- Job: one half of a round, two-part control on a floor robot; it passes a finger's press to a switch. The other half is the same piece turned by 180 degrees.
- Datum: the control's axis; heights from the lid's top face; y points into this half.
- Lid: opening 42.4 across, underside at -2.2.
- Well under the lid: 46.4 across, floor from -5.6 to -7.4. The floor has a hole of 3.7 at (0, 10) and holes of 2.3 at (±14, 6).
- Switch: button top at -9.6 under (0, 10); 1.6 N, travel 0.25, on a mounting that can yield by 0.3.
- Load: a thumb, at worst 50 N, anywhere on the face.
- The key must stay captive under the lid and must not turn.
- Indoors, touched with damp hands.
- 400,000 a year.

The face is a half disc of R21, which leaves 0.2 to the lid. The gap between the two halves is 0.3 at its ends and 1.4 along the middle 35. It is 2.5 thick and ends flush with the lid. A flange of R22.8 below it is wider than the opening, so the key can't come out; it has 0.3 of play under the lid.

A post 3.4 across rests on the switch button. Two 2 mm pins run in the floor's outer holes and keep the key from turning or tipping far. Each pin has a shoulder of 3.2 that stops 0.55 above the floor. That is beyond the switch's 0.25, so the click comes first under a central press; at the far ends and the outer edge of the face this has to be tested. Under a heavy thumb between the middle and the post, the switch's mounting yields by 0.3 and the shoulders then share the load. Beyond the post they alone wouldn't: they lie at y = 6 and the post at y = 10, so a thumb farther out would tip the key off them, and the switch would take the whole 50 N or more, over 30 times its working force, because the lid holds the key's inner side down. So the key has a third stop: a rib under the face at (0, 14.5), 1.5 thick and 6 long in x, that ends 0.55 above the floor like the shoulders. The post stands inside the triangle of the three, so they share the load wherever the thumb lies.

ABS, injection moulded, gives the visible face and all the posts in one shot. The mould needs only two halves, because nothing is undercut. A solid post and solid shoulders would be 3.3 to 3.5 thick where they meet the 2.5 face, and would leave sink marks in it. So they are crossed ribs 1.5 thick, within the same outlines, and the pins start at the shoulders' ends.

CAD program (OpenSCAD, mm):

```openscad
// Key. Its origin is on the control's axis, and the lid's top face lies at z = 75.

$fn = 96;

DRAFT = 0.6;
LID_TOP = 75;
DECK_TOP = 72.8;
KEY_R = 21;
KEY_POST = 10;
KEY_TRAVEL = 0.25;
KEY_PLAY = 0.3;
KEY_BOARD_Z = 58.8;
BOARD_T = 1.6;
KEY_RIB = 1.5;  // 0.6 of the face's thickness, against sink marks

KEY_FLANGE = DECK_TOP - KEY_PLAY;
STOP_END = 69.4 + KEY_TRAVEL + KEY_PLAY;  // height of the overload stops' ends
THIRD_STOP = 14.5;                        // y of the one beyond the post
pins = [[-14, 6], [14, 6]];

eps = 0.01;

module disc(d) {
    circle(d = d, $fn = 288);
}

// Everything on the -y side of y.
module below(y) {
    translate([-30, -30]) square([60, 30 + y]);
}

module face() {
    difference() {
        disc(2 * KEY_R);
        below(0.15);
        offset(r = 0.6) square([35 - 1.2, 1.4 - 1.2], center = true);
    }
}

module flange() {
    difference() {
        disc(2 * KEY_R + 3.6);
        below(0.7);
        disc(2 * KEY_R - 3);
    }
}

// A rib hanging from z0 down to z1, narrowing toward z1 by the draft.
module rib(size, z0, z1) {
    taper = 2 * (z0 - z1) * tan(DRAFT);
    translate([0, 0, z0])
        mirror([0, 0, 1])
            linear_extrude(z0 - z1, scale = [1 - taper / size.x, 1 - taper / size.y])
                square(size, center = true);
}

// A round post from its root z0 down to its tip z1, where it is d across.
module post(d, z0, z1) {
    translate([0, 0, z1])
        cylinder(h = z0 - z1, r1 = d / 2, r2 = d / 2 + (z0 - z1) * tan(DRAFT));
}

// A post with the outline of a round one, made of two crossed ribs.
module crossed(d, z0, z1) {
    intersection() {
        post(d, z0, z1);
        union() {
            rib([2 * d, KEY_RIB], z0, z1);
            rib([KEY_RIB, 2 * d], z0, z1);
        }
    }
}

union() {
    translate([0, 0, KEY_FLANGE]) {
        linear_extrude(LID_TOP - KEY_FLANGE) face();
        mirror([0, 0, 1]) linear_extrude(1.2) flange();
    }

    // rests on its switch
    translate([0, KEY_POST, 0])
        crossed(3.4, KEY_FLANGE + eps, KEY_BOARD_Z + BOARD_T + 5);

    // overload stops
    for (at = pins)
        translate(at) {
            crossed(3.2, KEY_FLANGE + eps, STOP_END);
            translate([0, 0, 67]) cylinder(h = STOP_END - 67 + eps, d = 2);
        }

    // third overload stop
    translate([0, THIRD_STOP, 0])
        rib([6, KEY_RIB], KEY_FLANGE + eps, STOP_END);
}
```
